Please design the fixed ring on which the inner end of a thruster's propeller runs. It must also hold the thruster's duct down.

Take the front face of the duct's hub as z = 0, with z toward the propeller. A fixed plastic stem, 35 across, passes through the middle. Four M4 button screws on a radius of 25 come through your part and the duct into the motor housing; their heads are 7.6 across and 2.2 high. The duct's hub face reaches out to a radius of 34.

The propeller carries a phenolic bush with a bore of 38, from z = 4.5 to 8.5. Its hub, 54 across, also starts at z = 4.5, and a magnet ring follows at 8.5. It turns at up to 1,170 rpm either way, lubricated by sea water only. Five thrusters a vehicle make 200 pieces a year.

One turned piece of 316 does both jobs: a flange for the duct and a short sleeve for the bush.

The flange is 60 across and 1.5 thick. With the 2.2 mm screw heads on it the stack is 3.7 high, which leaves 0.8 to the turning hub. A flange of 2.5 would make the heads rub.

The sleeve is 37.88 across, so the bush has 0.12 of play for water to enter. Its bore of 35.06 slips over the stem, leaving a wall of 1.4. It ends at z = 8.1, short of the magnet ring, and covers nearly the whole bush.

Journal and bore are turned in one chucking so that they run true to each other. The journal is then polished, because a rough surface would wear the phenolic. The four 4.5 holes are drilled in a jig.

CAD program (CadQuery, mm):

```python
"""Hub journal. z is the thruster's own: the duct's hub face, z = 0 in the brief, lies here at z = 201.5."""

import cadquery as cq

JOURNAL_D = 38
JOURNAL_T = 1.5
NOSE_SCREW_R = 25
DUCT_RING_Z = 197
MAGNET_Z = 210
STRUT_ROOT = (34, DUCT_RING_Z + 4.5)

a, b, r = STRUT_ROOT[1], MAGNET_Z - 0.4, JOURNAL_D / 2 - 0.06

nose_screws = (
    cq.Workplane("XY", origin=(0, 0, a))
    .polarArray(NOSE_SCREW_R, 0, 360, 4)
    .circle(4.5 / 2)
    .extrude(JOURNAL_T)
)

result = (
    cq.Workplane("XZ")
    .polyline([(17.53, a), (30, a), (30, a + JOURNAL_T), (r, a + JOURNAL_T), (r, b - 0.4), (r - 0.4, b), (17.53, b)])
    .close()
    .revolve(360, (0, 0, 0), (0, 1, 0))
    .cut(nose_screws)
)
```
